Under a ceiling fan's motor, this housing holds the switches and carries the light.

Datum: the top face on the axis; angles seen from above.

- Hangs on a fixed M12 × 1 shaft, against a 14.7 mm shoulder. A 60 mm steel disc backs the top from inside.
- Earth stud, M4, at (14, −18).
- Two pull switches with 8 mm necks, 28 mm down, at 0° and 180°. Someone may pull 100 N on either.
- Slide switch at −90°, 23.5 mm down: slider 6.5 × 7 mm, moving 6 mm vertically, with M3 screws 28.5 mm apart vertically.
- The light's collar fits inside: 82 mm diameter, three M3 screws 47.5 mm down at −37.5°, 82.5° and 202.5°. Its shoulder lies 52.3 mm down.
- Dry room, in plain view. 100,000 a year.

All the switches need thin walls with accurate holes, and the collar needs a round mouth. A drawn cup of DC01, 1.2 mm thick, gives both. Holes are pierced after drawing, so they stay in place and round.

The outside is 85 mm across. That leaves an 82.6 mm mouth, 0.3 mm a side over the collar for paint and fit. At 52 mm deep the rim stops 0.3 mm above the collar's shoulder, and the seam stays small. The top corner has a 5 mm radius for drawing.

The shaft hole is 12.3 mm, the neck holes 8.3 mm and the M3 holes 3.4 mm. The slider's window adds 0.6 mm to its width and to its height with travel.

A 100 N pull bends the top about the shaft, which is why the backing disc is spot welded in before powder coating. That joint needs a pull test.

Powder insulates, so a 12 mm spot round the earth stud's hole is masked on the disc's underside before coating. The earth lug must sit on bare steel there.

The part in CadQuery (millimetres):

```python
"""Switch cup."""

import math

import cadquery as cq

M3_CLEAR = 3.4
M4_CLEAR = 4.5
CUP_TOP = 329
CUP_R = 42.5
CUP_H = 52
CUP_T = 1.2
CUP_FILLET = 5
PULL_SWITCH_Z = 301
CUP_HOLE = 12.3
NECK_HOLE = 8.3
CUP_EARTH_AT = (14, -18)
SLIDER_Z, SLIDER_W, SLIDER_L, SLIDER_TRAVEL, SLIDER_SCREWS = 305.5, 6.5, 7, 6, 28.5
SIDE_SCREWS, SIDE_SCREW_Z = (-37.5, 82.5, 202.5), 281.5


def radial(angle, r, z):
    """A place on an upright wall: its z points outward, its y up."""
    a = math.radians(angle)
    c, s = math.cos(a), math.sin(a)
    return cq.Workplane(cq.Plane(origin=(r * c, r * s, z), xDir=(-s, c, 0), normal=(c, s, 0)))


def pierce(place, d, depth=4):
    """Holes through a wall, along the place's z."""
    return place.circle(d / 2).extrude(depth, both=True)


WINDOW = (SLIDER_W + 0.6, SLIDER_L + SLIDER_TRAVEL + 0.6)

cup = (
    cq.Workplane("XY")
    .circle(CUP_R)
    .extrude(-CUP_H)
    .faces(">Z")
    .edges()
    .fillet(CUP_FILLET)
    .faces("<Z")
    .shell(-CUP_T)
)

cup = cup.cut(pierce(cq.Workplane("XY"), CUP_HOLE))
cup = cup.cut(pierce(cq.Workplane("XY").moveTo(*CUP_EARTH_AT), M4_CLEAR))

for angle in (0, 180):
    cup = cup.cut(pierce(radial(angle, CUP_R, PULL_SWITCH_Z - CUP_TOP), NECK_HOLE))

for angle in SIDE_SCREWS:
    cup = cup.cut(pierce(radial(angle, CUP_R, SIDE_SCREW_Z - CUP_TOP), M3_CLEAR))

slider = radial(-90, CUP_R, SLIDER_Z - CUP_TOP)
cup = cup.cut(pierce(slider.pushPoints([(0, SLIDER_SCREWS / 2), (0, -SLIDER_SCREWS / 2)]), M3_CLEAR))
cup = cup.cut(radial(-90, CUP_R, SLIDER_Z - CUP_TOP).box(*WINDOW, 8))

result = cup
```
